This hub links a motor shaft to its brake disc and also carries a sensor ring's holder. Distances run rearwards from the inner race of the shaft's rear bearing, which spans Ø25 to 27.1.

The shaft, Ø23.55 with a 21 mm bore, ends at 6.2. The disc lies from 9.3 to 10.8, has a hexagonal hole 26.1 across flats with 2.5 mm corner radii, and must slide. The sensor holder enters from the rear: M24 × 0.5 thread from 10.6 to 8.3, then a Ø23.48 pilot to 6.5; it stops on a shim against your end face at 11.3.

Shaft and hub go together through a Ø28.4 bore, and the brake later slides over from behind. Brake torque is 1.0 N·m at up to 3,030 rpm. Plan for 1,500 a year.

The Ø28.4 bore governs the shape. A full hexagon of 26 mm has 30 mm corners, so they are turned to Ø27.8. That leaves flats 9.8 mm wide, enough for the disc. A cone at the rear end leads the disc on.

The hub is turned from free-cutting steel and the hexagon milled. The Ø23.5 bore presses on the shaft with 0.05 mm of interference over about 5.5 mm. The walls, 1.55 mm in the hub and 1.27 mm in the shaft, give some 26 MPa. At friction 0.12 that holds 0.12 × 26 × π × 23.5 × 5.5 × 11.75 = 15 N·m against 1.0.

The Ø26.6 neck stops on the inner race only. At the rear the bore opens to an M24 × 0.5 thread, 3.5 mm deep, with 1 mm of wall under the flats. The same Ø23.5 bore centres the holder's pilot. The hub is blackened.

The model, in CadQuery:

```python
"""Brake hub. In the model z = 0 is its rear end face, 11.3 behind the bearing's inner race, and z runs forwards to the race.
The Z_ sizes also run forwards, but from the rear face of the whole actuator; there the race lies at 31.2."""

from math import cos, pi
import cadquery as cq

Z_REAR_BEARING = 31.2
HUB_SEAT_D = 23.5
Z_POLE = 23.6
BRAKE_GAP = 0.2
BRAKE_PLATE_T = 1.5
DISC_T = 1.5
Z_ARMATURE = Z_POLE - BRAKE_GAP - BRAKE_PLATE_T
Z_DISC = Z_ARMATURE - DISC_T
HEX_AF = 26
HEX_CORNER_D = 27.8
Z_HEX_TOP = 22.8
HUB_NECK_D = 26.6
CODE_RING = (21.5, 34.5, 1)
CODE_HUB_T = 0.8
Z_MOTOR_RING = 17.6
Z_MOTOR_HUB = Z_MOTOR_RING + CODE_RING[2]
Z_SHIM, SHIM = Z_MOTOR_HUB + CODE_HUB_T, (24.2, 28, 0.5)
Z_BRAKE_HUB = Z_SHIM + SHIM[2]
HUB_THREAD_D = 24
Z_HUB_THREAD_END = 23.4

# Half section: radius, z from the rear face of the actuator
BRAKE_HUB = [
    (HUB_SEAT_D / 2, Z_BRAKE_HUB),
    ((HEX_AF - 0.4) / 2, Z_BRAKE_HUB),
    (HEX_CORNER_D / 2, Z_DISC - 0.1),
    (HEX_CORNER_D / 2, Z_HEX_TOP - 0.3),
    (HEX_CORNER_D / 2 - 0.3, Z_HEX_TOP),
    (HUB_NECK_D / 2, Z_HEX_TOP),
    (HUB_NECK_D / 2, Z_REAR_BEARING - 0.2),
    (HUB_NECK_D / 2 - 0.2, Z_REAR_BEARING),
    (HUB_SEAT_D / 2 + 0.3, Z_REAR_BEARING),
    (HUB_SEAT_D / 2, Z_REAR_BEARING - 0.3),
]

hub = (
    cq.Workplane("XZ", origin=(0, 0, -Z_BRAKE_HUB))
    .polyline(BRAKE_HUB)
    .close()
    .revolve(360, (0, 0), (0, 1))
)
around_hex = (
    cq.Workplane("XY")
    .circle(HEX_CORNER_D)
    .polygon(6, HEX_AF / cos(pi / 6))
    .extrude(Z_HEX_TOP - Z_BRAKE_HUB)
)
thread = cq.Workplane("XY").circle(HUB_THREAD_D / 2).extrude(Z_HUB_THREAD_END - Z_BRAKE_HUB)

result = hub.cut(around_hex).cut(thread)
```
